Please close the end of a jib's outer boom with a face that its tool adapter can bolt to.

The boom is a steel tube, 160 high and 80 wide, welded on with a 6 mm fillet all round. Datum: the tube's centre. The adapter has M10 threads at 60 to each side, at heights -65, 0 and 65, and M8 threads at 60 to each side, at heights -86 and 86. Its threads are 15 deep. The screws, 25 long with M10 heads 16 across, go in from the tube's side.

The tool hangs 81 mm beyond the tube's end with 500 N, and a hand may push it sideways with 250 N. The adapter needs a flat seat. Indoor use, painted with the boom. Yearly quantity 40.

The load is small: 500 N × 81 mm is 41 N m, which the screw rows 130 mm apart turn into about 310 N. Thickness is there for the weld. A thin plate would dish as the 6 mm fillet shrinks, and the adapter would rock, so I take 12 mm. Even that draws back some tenths of a millimetre at the edges, so the plate is cut from 15 mm, and its face is milled flat after welding, down to the 12 mm drawn. This thickness also leaves 13 mm of each 25 mm screw in the adapter's 15 mm threads.

The plate is 150 × 210, which puts 15 mm of metal outside the screw rows and 19 mm beyond the end screws. The M10 heads reach in to 52 mm from the centre. The fillet ends at 46, so they seat flat with 6 mm to spare.

S355 welds to the tube. Laser cutting gives the outline with its 15 mm corners; the holes are drilled to 11 and 9 mm, and that play takes up weld distortion.

The model, in FreeCAD:

```python
"""Tip flange."""

import FreeCAD as App
import Part
from FreeCAD import Vector

FLANGE_W, FLANGE_H, FLANGE_T, FLANGE_R, FLANGE_ROW = 150, 210, 12, 15, 60
FLANGE_M10 = [(x, y) for x in (-FLANGE_ROW, FLANGE_ROW) for y in (-65, 0, 65)]
FLANGE_M8 = [(x, y) for x in (-FLANGE_ROW, FLANGE_ROW) for y in (-86, 86)]
CLEAR = {4: 4.5, 5: 5.5, 6: 6.6, 8: 9, 10: 11, 12: 13.5, 14: 15.5, 16: 17.5, 20: 22}  # ISO 273


def holes(points, d):
    return [Part.makeCylinder(d / 2, FLANGE_T + 2, Vector(x, y, -1)) for x, y in points]


def tip_flange_blank():
    box = Part.makeBox(FLANGE_W, FLANGE_H, FLANGE_T, Vector(-FLANGE_W / 2, -FLANGE_H / 2, 0))
    corners = [e for e in box.Edges if e.BoundBox.ZLength > FLANGE_T / 2]
    return box.makeFillet(FLANGE_R, corners)


part = tip_flange_blank()
part = part.cut(holes(FLANGE_M10, CLEAR[10]))
part = part.cut(holes(FLANGE_M8, CLEAR[8]))

result = part
Part.show(result)
```
